The fuel tank of a mower sits under the hood and is filled from above through an opening in it. This part leads from the tank's top, which is 2 mm steel sheet, to a bought locking cap. The cap has an M42 × 2 internal thread, reaches 12 mm down over the neck, is 58 mm across and seals on the neck's top face with a rubber ring. The hood's upper face lies 26 mm above the tank's top, and the cap must stay clear above it so that a gloved hand can turn it. A fuel can's spout of about 25 mm has to go in. The joint to the tank must be fuel-tight under constant engine vibration.

Fuel-tight on thin sheet means a continuous weld, so the neck is S235, which welds well to the tank, and is turned from bar.

The cap's thread fixes the outside at 42 mm. A 34 mm bore lets the spout in with air escaping beside it, and leaves a 4 mm wall.

The length is 44 mm: the hood takes 26 and the cap 12, which leaves 6 mm between the cap's rim and the hood.

The top 14 mm is threaded, 2 mm more than the cap covers, so the cap seats on its seal before it runs out of thread. Under the thread is a groove 4 mm wide and 1.5 mm deep where the threading tool runs out; 2.5 mm of wall remains there. A 1.5 mm chamfer starts the cap and leaves a flat ring 2.5 mm wide for the seal. The thread is masked during powder coating.

The model, in build123d:

```python
"""Filler neck. M42 x 2 for the cap."""

from build123d import *

NECK_D = 42
NECK_BORE = 34
NECK_LENGTH = 44
NECK_THREAD = 14
NECK_RELIEF = 4


def outline(points, r=0):
    """A polygon; a third number in a point, or else r, rounds that corner."""
    corners = [p[:2] for p in points]
    area = sum(a[0] * b[1] - a[1] * b[0] for a, b in zip(corners, corners[1:] + corners[:1]))
    with BuildSketch() as shape:
        Polygon(*(corners if area > 0 else corners[::-1]), align=None)
        for p in points:
            if radius := p[2] if len(p) > 2 else r:
                fillet(shape.vertices().sort_by_distance((*p[:2], 0))[0], radius)
    return shape.sketch


def lathed(profile):
    """A round piece about z from its half section (r, z)."""
    with BuildPart() as piece:
        with BuildSketch(Plane.XZ):
            add(outline(profile))
        revolve(axis=Axis.Z)
    return piece.part


FILLER_NECK = [(NECK_BORE / 2, 0), (NECK_D / 2, 0), (NECK_D / 2, NECK_LENGTH - NECK_THREAD - NECK_RELIEF), (NECK_D / 2 - 1.5, NECK_LENGTH - NECK_THREAD - NECK_RELIEF), (NECK_D / 2 - 1.5, NECK_LENGTH - NECK_THREAD), (NECK_D / 2, NECK_LENGTH - NECK_THREAD),
               (NECK_D / 2, NECK_LENGTH - 1.5), (NECK_D / 2 - 1.5, NECK_LENGTH), (NECK_BORE / 2, NECK_LENGTH)]

with BuildPart() as neck:
    add(lathed(FILLER_NECK))

result = neck.part
```
